A double belt pulley turns freely on this small fixed axle in a robot's fork. The axle stands on a steel plate 5 mm thick with a reamed 14 mm hole, and nothing may stick out behind the plate. The pulley comes with two ball bearings, 8 x 16 x 5, and a 12 mm spacer between their inner rings. This stack is 22 mm long and has to start 4 mm above the plate. A cover lies 30 mm above the plate.

One belt pulls with up to 110 N at 9.5 mm above the plate, the other with 45 N at 21 mm, roughly the opposite way. The pulley must come off for a change of bearings. It's a dry, covered place, and we build 300 a year.

The bearings set the journal at 8 mm, and C45 bar turned in one piece is enough. The foot is 14.05, pressed into the plate's hole and flush behind. A 20 mm collar seats on the plate, and above it a 10.5 mm step touches only the bearing's inner ring, at the required 4 mm.

The worst section is the journal where it leaves that step. Even if both belts pulled the same way, the moment would be 110 × 5.5 + 45 × 17 = 1,370 N mm. On 50 mm³ that makes 27 MPa.

A clip in a 5 mm groove holds the stack and lets the pulley come off without a press, provided that the bearings slide on the journal. At a plain 8.00 they may not: a bearing's bore can be as small as 7.992, which grips by 0.008. So the journal is drawn at 7.98 and made to 8 f6, 7.978 to 7.987, which leaves at least 0.005 of play. The groove is beyond the outer bearing, where there is no bending. The axle ends at 28, so 2 mm are left under the cover.

CAD program (CadQuery, mm):

```python
"""Idler stub."""

import cadquery as cq

PRESS = 0.05  # interference of a small pressed seat
SLIP = 0.02  # play of a bearing's ring that slides into place; the journal is 8 f6
PLATE_THICK = 5
SMALL_BEARING = (8, 16, 5)  # 688
SPACER_LENGTH = 12
SHAFT, SHOULDER = SMALL_BEARING[0], 10.5  # a shoulder touches only the inner ring
BEARING_PITCH = SMALL_BEARING[2] + SPACER_LENGTH
IDLER_LENGTH = BEARING_PITCH + SMALL_BEARING[2]
STUB_SEAT, STUB_SHOULDER, CLIP = 14, 4, (5, 11, 0.7)  # E-clip DIN 6799: groove, outside, thickness
CLIP_AT = STUB_SHOULDER + IDLER_LENGTH
CLIP_GROOVE = (CLIP[0], CLIP_AT, CLIP_AT + CLIP[2] + 0.05)
LEAD = 0.3  # lead-in chamfer of seats and spigots

seat_r = (STUB_SEAT + PRESS) / 2
flange_r, flange_top = 20 / 2, STUB_SHOULDER - 1
shoulder_r = SHOULDER / 2
journal_r, end = (SHAFT - SLIP) / 2, CLIP_AT + 2

stub = (
    cq.Workplane("XZ")
    .polyline([
        (0, -PLATE_THICK),
        (seat_r - LEAD, -PLATE_THICK),
        (seat_r, -PLATE_THICK + LEAD),
        (seat_r, 0),
        (flange_r - LEAD, 0),
        (flange_r, LEAD),
        (flange_r, flange_top - LEAD),
        (flange_r - LEAD, flange_top),
        (shoulder_r, flange_top),
        (shoulder_r, STUB_SHOULDER - LEAD),
        (shoulder_r - LEAD, STUB_SHOULDER),
        (journal_r, STUB_SHOULDER),
        (journal_r, end - LEAD),
        (journal_r - LEAD, end),
        (0, end),
    ])
    .close()
    .revolve(360, (0, 0, 0), (0, 1, 0))
)

clip_groove = (
    cq.Workplane("XY", origin=(0, 0, CLIP_GROOVE[1]))
    .circle(SHAFT)
    .circle(CLIP_GROOVE[0] / 2)
    .extrude(CLIP_GROOVE[2] - CLIP_GROOVE[1])
)

result = stub.cut(clip_groove)
```
